Each end of a field robot's hub motor is closed by a cover that also carries the wheel's bearing. Axial positions are from the wheel's mid-plane, outward.

- Shell: end face at 33 mm, 202 mm outside, with a 186 mm bore 8 mm deep. Six M4 threads on a 97 mm radius.
- Bearing: 6203, 40 mm outside and 12 mm wide, from 41 to 53 mm. It carries up to 1.6 kN radially.
- Shaft seal: 35 mm outside, 7 mm wide, on a 22 mm sleeve, outboard of the bearing.
- A fixed collar of 35 mm diameter begins at 63 mm; the cover must stay short of it.
- Inside, a fixed carrier of 122 mm diameter reaches 32 mm.
- The joint with the shell must keep out rain and mud with a 2 mm O-ring.
- Quantity: 80 a year.

The bearing must run true to the shell, so spigot, bearing seat and seal bore are turned in one chucking from a sawn 6061-T6 blank.

The spigot is 185.94 mm, a close slide in the 186 mm bore, and enters 7 mm. Its groove is 2.7 mm wide with a 182.9 mm floor, which leaves 1.55 mm for the 2 mm O-ring and so squeezes it. A 204 mm rim, 4 mm thick, bears on the shell's face and takes the six screws in 4.5 mm holes.

The bearing seat is bored 0.02 mm under 40 mm to hold the turning outer ring. A 35 mm bore beyond it gives the ring a shoulder and holds the seal. The boss ends at 62 mm, 1 mm short of the fixed collar.

Between rim and boss the inside slopes outward over the carrier. The outside follows in three steps, which leaves at least 3.7 mm of metal there.

The model, in CadQuery:

```python
"""Hub cover."""

import math
import cadquery as cq

CLEAR = {3: 3.4, 4: 4.5, 5: 5.5, 6: 6.6, 8: 9}  # ISO 273 medium clearance holes
SHELL_HALF = 33
COVER_D, COVER_SCREW_R, COVER_SCREWS, COVER_RIM = 204, 97, 6, 37
COVER_STEPS = ((178, 41), (150, 45), (112, 49))  # diameter and height of each ring of the cover
BOSS_D, BOSS_Z = 56, 62
SPIGOT_D, SPIGOT_Z, O_RING, O_RING_Z = 186, 26, 2, 29.5  # SPIGOT_D is the shell's bore; the spigot is turned 0.06 under it
HUB_BEARING = (17, 40, 12)
HUB_BEARING_Z = 41
SEAL, SEAL_Z = (22, 35, 7), 60.5
RING_FIT = 0.02


def polar(radius, degrees):
    return radius * math.cos(math.radians(degrees)), radius * math.sin(math.radians(degrees))


def stepped(start, *steps, lead=0.5, bore=False):
    """The (r, z) line of a shaft or bore from z = start through steps of (diameter, end), with a lead-in on each open edge."""
    out, line = -1 if bore else 1, []
    for k, (d, end) in enumerate(steps):
        for z, way, other in ((start, 1, k - 1), (end, -1, k + 1)):
            drop = out * (d - steps[other][0]) / 2 if 0 <= other < len(steps) else math.inf
            c = min(lead, drop / 3)
            line += [(d / 2, z)] if drop <= 0 else [(d / 2, z + way * lead)] if drop < 0.1 else [(d / 2 - out * c, z), (d / 2, z + way * c)][::way]
        start = end
    return line


COVER_SCREW_AT = [polar(COVER_SCREW_R, 360 * (k + 0.5) / COVER_SCREWS) for k in range(COVER_SCREWS)]
O_RING_GROOVE = (SPIGOT_D - 1.55 * O_RING, 1.35 * O_RING)  # floor diameter and width
COVER_OUTSIDE = stepped(SPIGOT_Z, (SPIGOT_D - 0.06, SHELL_HALF), (COVER_D, COVER_RIM), *COVER_STEPS, (BOSS_D, BOSS_Z), lead=1)
COVER_INSIDE = [(SPIGOT_D / 2 - 6, SPIGOT_Z), (SPIGOT_D / 2 - 7, SHELL_HALF + 1), (COVER_STEPS[1][0] / 2 - 3, COVER_STEPS[0][1] - 3), (COVER_STEPS[2][0] / 2, HUB_BEARING_Z),
                *stepped(HUB_BEARING_Z, (HUB_BEARING[1] - RING_FIT, HUB_BEARING_Z + HUB_BEARING[2]), (SEAL[1], SEAL_Z), (SEAL[0] + 3, BOSS_Z), bore=True)]

cover = (
    cq.Workplane("XZ")
    .polyline(COVER_OUTSIDE + COVER_INSIDE[::-1])
    .close()
    .revolve(360, (0, 0, 0), (0, 1, 0))
)
groove = (
    cq.Workplane("XY", origin=(0, 0, O_RING_Z))
    .circle(SPIGOT_D / 2 + 1)
    .circle(O_RING_GROOVE[0] / 2)
    .extrude(O_RING_GROOVE[1] / 2, both=True)
)
screw_holes = (
    cq.Workplane("XY", origin=(0, 0, SHELL_HALF))
    .pushPoints(COVER_SCREW_AT)
    .circle(CLEAR[4] / 2)
    .extrude(COVER_RIM - SHELL_HALF)
)

result = cover.cut(groove).cut(screw_holes)
```
